We need the stiff core of a walking robot's foot, 600 a year. It sits between a rubber sole and a plastic shoe, and carries the ankle. The datum is the ankle's roll axis, x forward. The sole's upper face is 22 mm below it, 100 mm wide, from x = -101 to 122, with a round toe; it is glued on. The ankle clevis stands on top, 46 mm wide from x = -51 to 33, with its underside at z = -17. It has M4 threads in its underside at x = -44 and 27, 17 mm each side. The shoe closes over the plate, its 2.2 mm wall coming down round it flush with the sole's edge, and has M3 inserts at x = -82 and 72, 28 mm each side. The worst load is a landing of 880 N on the tip of the toe. Dust and scuffs are normal.

Sole and clevis leave 5 mm between them, so thickness is settled and stiffness has to come from elsewhere. I mill the plate from 7075-T6 in two set-ups.

The outline stays 3 mm inside the sole, which leaves room for the shoe's wall and keeps metal off the floor.

Two windows, 56 x 34 mm in front and 28 x 34 mm behind, take out about 39 g where the screws don't need metal. The front one leaves 60 mm of width. Two ribs, 4 mm wide, 7 mm high and 140 mm long, run 38 mm each side of the middle, outside clevis and shoe bosses. They make that section about four times as stiff. At the window's start, the toe landing gives 880 x 75 = 66 N m and about 220 MPa at the top of the ribs.

All eight screws are countersunk from below, so the sole can lie flat.

The part in FreeCAD (millimetres):

```python
"""Foot plate."""

import math
import FreeCAD as App
import Part
from FreeCAD import Vector

Z = Vector(0, 0, 1)
CLEARANCE = {3: 3.4, 4: 4.5}
HEADS = {3: 6.72, 4: 8.96}  # ISO10642 head diameter

HEEL = Vector(-44, 31, 26)  # only its x is used here: the clevis's rear screws lie there
FOOT_X = (-101, 122)
FOOT_W = 100
FOOT_PLATE = (-22, -17)
FOOT_RIB = (140, 4, 7)
# diameter, grip (what lies between head and thread), seats
CLEVIS_SCREWS = (4, 5, [Vector(x, y, FOOT_PLATE[0]) for x in (HEEL.x, 27) for y in (-17, 17)])
SHOE_SCREWS = (3, 5, [Vector(x, y, FOOT_PLATE[0]) for x in (-82, 72) for y in (-28, 28)])


def rounded_wire(corners, z=0):
    """A closed outline through corners (u, v, radius)."""
    points, turns = [Vector(c[0], c[1], z) for c in corners], []
    for k, (corner, p) in enumerate(zip(corners, points)):
        back = (points[k - 1] - p).normalize()
        on = (points[(k + 1) % len(points)] - p).normalize()
        half, r = back.getAngle(on) / 2, corner[2]
        middle = (back + on).normalize()
        turns.append((p + back * (r / math.tan(half)), p + middle * (r / math.sin(half) - r), p + on * (r / math.tan(half))))
    edges = []
    for turn, following in zip(turns, turns[1:] + turns[:1]):
        edges.append(Part.Arc(*turn).toShape())
        edges.append(Part.LineSegment(turn[-1], following[0]).toShape())
    return Part.Wire(edges)


def pad(corners, start, end):
    """Extrudes a rounded outline along Z."""
    return Part.Face(rounded_wire(corners, start)).extrude(Z * (end - start))


def window(width, height, radius, centre):
    """Corners of a rounded rectangle."""
    x, y = centre
    return [(x + i * width / 2, y + j * height / 2, radius) for i, j in ((-1, -1), (1, -1), (1, 1), (-1, 1))]


def clear(screws):
    """Clearance holes, countersunk for the heads."""
    d, grip, seats = screws
    hole, head = CLEARANCE[d], HEADS[d]
    profile = Part.makePolygon([
        Vector(0, 0, 0),
        Vector(head / 2, 0, 0),
        Vector(hole / 2, 0, (head - hole) / 2),
        Vector(hole / 2, 0, grip),
        Vector(0, 0, grip),
        Vector(0, 0, 0),
    ])
    tool = Part.Face(profile).revolve(Vector(0, 0, 0), Z, 360)
    return [tool.translated(seat) for seat in seats]


def footprint(inset=0):
    (heel, tip), half = FOOT_X, FOOT_W / 2 - inset
    return [
        (heel + inset, -half, 22 - inset / 2),
        (tip - inset, -half, half - 2),
        (tip - inset, half, half - 2),
        (heel + inset, half, 22 - inset / 2),
    ]


part = pad(footprint(3), *FOOT_PLATE)
part = part.cut([
    pad(window(56, 34, 8, (72, 0)), FOOT_PLATE[0] - 1, FOOT_PLATE[1] + 1),
    pad(window(28, 34, 8, (-74, 0)), FOOT_PLATE[0] - 1, FOOT_PLATE[1] + 1),
])

# two ribs carry a landing on the toe
ribs = [
    pad(window(*FOOT_RIB[:2], 1.5, centre), FOOT_PLATE[1], FOOT_PLATE[1] + FOOT_RIB[2])
    for centre in ((12, 38), (12, -38))
]
part = part.fuse(ribs).removeSplitter()

for screws in (CLEVIS_SCREWS, SHOE_SCREWS):
    part = part.cut(clear(screws))

result = part
Part.show(result)
```
